A 1200 kg machine travels lying down, and its base end needs something to rest on between its steel feet and the trailer's floor; it is thrown away or reused after delivery. The two feet are plates 150 mm long and 120 wide, 6.35 mm thick, with centres 1696 mm apart. Each has two 11 mm holes for 10 mm screws, 58 mm along and 30 mm across from its centre, on opposite corners. Each foot brings down about 3 kN. The trailer is 2.48 m wide inside, and 400 machines a year are shipped.

Wood grips a trailer's floor, takes coach screws directly and is easily disposed of. One pine beam under both feet also keeps them in line.

It is sawn to 2340 mm, which fits across the trailer and runs 322 mm past each foot's centre. The section is 140 mm wide and 89 high, with edges rounded to 4 mm. The width leaves 10 mm of wood beside the 120 mm feet.

Four pilot holes of 6.5 mm keep the screws from splitting it. Under the foot plate a 70 mm screw enters by 64 mm, so 25 mm of wood stays between its tip and the floor. With 3 kN on a 150 x 120 mm foot the pressure is 0.17 N/mm², which pine bears easily across the grain.

The model, in build123d:

```python
"""Timber."""

from build123d import *

PLATE_6 = 6.35
PLATE_19 = 19.05
COLUMN_TOP = 3614
RING_R = 915
POST = 76.2
CASTER_Y = -1116
CASTER_D = 76.2
STAND_FACE = PLATE_19 + POST
CASTER_Z = STAND_FACE - POST / 2
SKID_X = 848
COACH_SCREW_AT = (58, -30)
TIMBER_L = 2340
TIMBER_W = 140
TIMBER_H = 89
TIMBER_EDGE = 4
TIMBER_PILOT = 6.5
TILT = 1.8  # the base end lies lower
SIDES = (-1, 1)
UP, DOWN = (Align.CENTER, Align.CENTER, Align.MIN), (Align.CENTER, Align.CENTER, Align.MAX)
CUT = Mode.SUBTRACT
LAY = Pos(0, -CASTER_Z, CASTER_D / 2) * Rot(90 - TILT, 0, 0) * Pos(0, -CASTER_Y, -COLUMN_TOP - CASTER_Z)
TIMBER = LAY.inverse() * Pos(0, (LAY * Pos(0, -RING_R, -POST / 2)).position.Y, TIMBER_H)
COACH_SCREWS = [Pos(s * COACH_SCREW_AT[0], s * COACH_SCREW_AT[1], PLATE_6) for s in SIDES]
SKID_FEET = [TIMBER * Pos(s * SKID_X, 0, 0) for s in SIDES]


def boss(places, d, height, mode=Mode.ADD):
    with Locations(*places):
        Cylinder(d / 2, height, align=UP, mode=mode)


def drill(places, d, depth=20):
    """Holes under the heads of screws."""
    boss([p * Pos(0, 0, -depth) for p in places], d, depth + 1, CUT)


with BuildPart() as p:
    Box(TIMBER_L, TIMBER_W, TIMBER_H, align=DOWN)
    fillet(p.edges().filter_by(Axis.X), TIMBER_EDGE)
    drill([TIMBER.inverse() * foot * screw for foot in SKID_FEET for screw in COACH_SCREWS], TIMBER_PILOT, 70)

result = p.part
```
